Carries one digit's screw drive and forms the fixed half of its knuckle. 1,000 a year; greased, indoors.

Datum: hinge axis; x toward the fingertip, z toward the back, mm.
- Phalanx fork, 10.1 wide inside, turns 85° on a 2 mm pin in a 3 mm bush. Its crank pin starts at (4, -7).
- A 2 mm thick bar on the mid-plane is pinned at (3, 4).
- Screw axis at z -7. The nut's 5 mm trunnions travel x -11.5 to -21.9 and need guiding; on one unit in five they run out to y ±9.3. Links 1.5 thick flank the nut at y ±4.1.
- Screw: 5 mm journal in a 6.5 mm bush; 1.2 collar between two 5 x 10 x 4 thrust bearings.
- Gearmotor: M12 x 0.5 nose, 3 long, plus 1.5 pilot and 0.3 shim.
- Mounting plate at z 3.2: M2 at (-29.4, y ±4.5), 2 mm dowels at (-34, y ±5).
- Sensor 20 x 5.6 x 2.4 above the nut, centred on x -16.7; its 1.6 mm wiper pin stands in the nut, and its lead leaves to the rear.

Thrust: 555 N, 750 N peak. Drives stand 19.5 apart.

The 750 N thrust and the nut's side force pass through thin walls, so I mill the housing from 7075-T6 and anodise it against wear in the guides.

At 14 mm wide it leaves 5.5 mm to the next drive. A 10.1 mm channel, open below, takes nut and links between walls of 1.95 mm. A 5 mm slot through each wall guides the trunnions, long ones included.

Behind the channel, the 10 mm bearing bore stops at a 1.5 mm wall, which takes the grip's thrust: 750/(π x 10 x 1.5) = 16 MPa in shear. Bush bore, bearing bore and nose thread lie in line and open to the rear. Metal round the thread is down to 1 mm.

The beam over the channel is 6.4 mm deep, and 3.9 mm under the sensor's recess, where a 2.2 mm slot lets the wiper through. The head narrows to 9.8 mm for the fork, has a 2.2 mm slot for the bar, and is hollowed underneath for the crank of the closed finger. The sensor's recess runs on over this hollow, and only 2.5 mm is left between them.

The part in CadQuery (millimetres):

```python
"""Drive housing."""

import math
import cadquery as cq

PIN_D = 2
BUSH_D = 3
FORK = 10.1
HEAD = 9.8
BAR_SLOT = 2.2
HEAD_PIN = (3, 4)
SCREW_Z = -7
HOUSING_WIDTH, HOUSING_TOP, HOUSING_BOTTOM, HOUSING_CHAMFER = 14, 3.2, -14, 3.5
CHANNEL_END, CHANNEL_ROOF, CHANNEL_CORNER, WALL_END, RAIL_TIP = -26.3, -3.2, 1.5, -10.6, -11
CRANK_RELIEF = (-6.6, -5, 3.2)  # x, z, radius
THRUST = (5, 10, 4)  # F5-10M: bore, outside, width
THRUST_WALL = 1.5
SCREW_BUSH_D = 6.5
COLLAR_T = 1.2
SHIM_T = 0.3
NOSE_D, NOSE_PITCH, NOSE_THREAD, NOSE_PILOT = 12, 0.5, 3, 1.5
THRUST_FRONT = CHANNEL_END - THRUST_WALL
COLLAR_X = THRUST_FRONT - THRUST[2]
THRUST_REAR = COLLAR_X - COLLAR_T - THRUST[2]
NOSE_ROOM = SHIM_T + NOSE_PILOT + NOSE_THREAD
HOUSING_END = THRUST_REAR - NOSE_ROOM
TRUNNION_D = 5
SENSOR_X = -16.7
SENSOR_SIZE = (20, 5.6, 2.4)
LEAD_GROOVE = (2.2, 1.8)
HOUSING_SCREWS, HOUSING_DOWELS = [(-29.4, -4.5), (-29.4, 4.5)], [(-34, -5), (-34, 5)]


def tangent(a, b):
    """The ends of the line that touches discs a and b (x, y, r) on their right, going from a to b. r < 0 is an inside corner."""
    dx, dy = b[0] - a[0], b[1] - a[1]
    normal = math.atan2(dy, dx) - math.acos((a[2] - b[2]) / math.hypot(dx, dy))
    return [(x + r * math.cos(normal), y + r * math.sin(normal)) for x, y, r in (a, b)]


def strip(x0, x1, width, r, y=0.0):
    return cq.Sketch().push([((x0 + x1) / 2, y)]).rect(x1 - x0, width).reset().vertices().fillet(r)


def upright(sketch, bottom, top):
    """Extrudes a plan view (x, y) from bottom to top."""
    return cq.Workplane("XY", origin=(0, 0, bottom)).placeSketch(sketch).extrude(top - bottom)


def drill(d, depth, point):
    """A blind hole down from the origin, whose full diameter is depth deep; point is the angle of the drill's tip."""
    tip = d / 2 / math.tan(math.radians(point / 2))
    return (
        cq.Workplane("XZ")
        .polyline([(0, 0), (d / 2, 0), (d / 2, -depth), (0, -depth - tip)])
        .close()
        .revolve(360, (0, 0, 0), (0, 1, 0))
    )


def housing_side():
    return (
        cq.Workplane("XZ")
        .polyline([
            (HOUSING_END, HOUSING_TOP),
            (HOUSING_END, HOUSING_BOTTOM),
            (CHANNEL_END, HOUSING_BOTTOM),
            (WALL_END, RAIL_TIP),
            (WALL_END, HOUSING_TOP),
        ])
        .close()
        .extrude(15, both=True)
    )


def head():
    """Relieved underneath for the crank of the closed finger."""
    chin, tip = (0.4, CHANNEL_ROOF + 3, 3), (*HEAD_PIN, 2.2)
    brow, corner = (-0.3, 1.4, 4), (-6, HOUSING_TOP + 2, -2)
    chin_end, tip_start = tangent(chin, tip)
    tip_end, brow_start = tangent(tip, brow)
    brow_end, corner_start = tangent(brow, corner)
    body = (
        cq.Workplane("XZ")
        .moveTo(WALL_END - 1, HOUSING_TOP)
        .lineTo(WALL_END - 1, CHANNEL_ROOF)
        .lineTo(chin[0], CHANNEL_ROOF)
        .tangentArcPoint(chin_end, relative=False)
        .lineTo(*tip_start)
        .tangentArcPoint(tip_end, relative=False)
        .lineTo(*brow_start)
        .tangentArcPoint(brow_end, relative=False)
        .lineTo(*corner_start)
        .tangentArcPoint((corner[0], HOUSING_TOP), relative=False)
        .close()
        .extrude(HEAD / 2, both=True)
    )
    relief = cq.Workplane("XZ").center(*CRANK_RELIEF[:2]).circle(CRANK_RELIEF[2]).extrude(HEAD, both=True)
    return body.cut(relief)


def channel():
    return strip(CHANNEL_END, 0, FORK, CHANNEL_CORNER)


def guide_slot():
    """In both walls; the slider's trunnions run in it, and keep the links' side force off the screw."""
    return strip(CHANNEL_END + CHANNEL_CORNER, 0, TRUNNION_D, TRUNNION_D / 2 - 0.01, SCREW_Z)


def motor_seat():
    """The bore for the bearings and the screw's bush, and the thread for a gearhead's nose."""
    nose, core, bearing, bush = NOSE_D / 2, (NOSE_D - NOSE_PITCH) / 2, THRUST[1] / 2, SCREW_BUSH_D / 2
    seat, end = THRUST_FRONT - HOUSING_END, CHANNEL_END - HOUSING_END + 1
    return (
        cq.Workplane("XZ", origin=(HOUSING_END, 0, SCREW_Z))
        .polyline([
            (0, 0),
            (0, nose + 0.2),
            (0.2, nose),
            (NOSE_THREAD + 0.3, nose),
            (NOSE_THREAD + 0.3, core),
            (NOSE_THREAD + 1.2, core),
            (NOSE_THREAD + 1.2, bearing),
            (seat, bearing),
            (seat, bush),
            (end, bush),
            (end, 0),
        ])
        .close()
        .revolve(360, (0, 0, 0), (1, 0, 0))
    )


def sensor_recess():
    return strip(SENSOR_X - SENSOR_SIZE[0] / 2 - 0.3, SENSOR_X + SENSOR_SIZE[0] / 2 + 0.3, SENSOR_SIZE[1] + 0.2, 1.1)


def lead_groove():
    return strip(HOUSING_END - 3, SENSOR_X, LEAD_GROOVE[0], 1.05)


def wiper_slot():
    return strip(SENSOR_X - 7.2, SENSOR_X + 7.2, 2.2, 1.05)


def head_slot():
    return strip(-1, 9, BAR_SLOT, 1.05)


def housing_section():
    half, c = HOUSING_WIDTH / 2, HOUSING_CHAMFER
    return (
        cq.Workplane("YZ", origin=(HOUSING_END - 1, 0, 0))
        .polyline([
            (-half, 10),
            (-half, HOUSING_BOTTOM + c),
            (c - half, HOUSING_BOTTOM),
            (half - c, HOUSING_BOTTOM),
            (half, HOUSING_BOTTOM + c),
            (half, 10),
        ])
        .close()
        .extrude(1 - HOUSING_END)
    )


HOUSING_TAP = (2, 4.2, 5.2)  # size, thread's depth, drilled depth
HOUSING_DOWEL_DEPTH = 4.2
PITCH = {2: 0.4, 3: 0.5}

body = (
    housing_section()
    .intersect(housing_side())
    .union(head())
    .cut(upright(channel(), -20, CHANNEL_ROOF))
    .cut(cq.Workplane("XZ").placeSketch(guide_slot()).extrude(15, both=True))
    .cut(upright(head_slot(), -10, 10))
)

# Reamed holes along y, with a lead-in at the +y face, from which the pin or bush is pressed
head_face = cq.Workplane("ZX", origin=(0, HEAD / 2, 0))
body = body.copyWorkplane(head_face).pushPoints([(0, 0)]).cskHole(BUSH_D, BUSH_D + 0.4, 90)
body = body.copyWorkplane(head_face).pushPoints([(HEAD_PIN[1], HEAD_PIN[0])]).cskHole(PIN_D, PIN_D + 0.4, 90)

body = body.cut(motor_seat())

# Position sensor and its lead
body = (
    body.cut(upright(sensor_recess(), HOUSING_TOP - SENSOR_SIZE[2] - 0.1, 5))
    .cut(upright(lead_groove(), HOUSING_TOP - LEAD_GROOVE[1], 5))
    .cut(upright(wiper_slot(), -10, 5))
)

size, thread, drilled = HOUSING_TAP
for x, y in HOUSING_SCREWS:
    body = body.cut(drill(size - PITCH[size], drilled, 140).translate((x, y, HOUSING_TOP)))
body = (
    body.copyWorkplane(cq.Workplane("XY", origin=(0, 0, HOUSING_TOP)))
    .pushPoints(HOUSING_SCREWS)
    .hole(size, thread)
)
for x, y in HOUSING_DOWELS:
    body = body.cut(drill(PIN_D, HOUSING_DOWEL_DEPTH, 140).translate((x, y, HOUSING_TOP)))

result = body
```
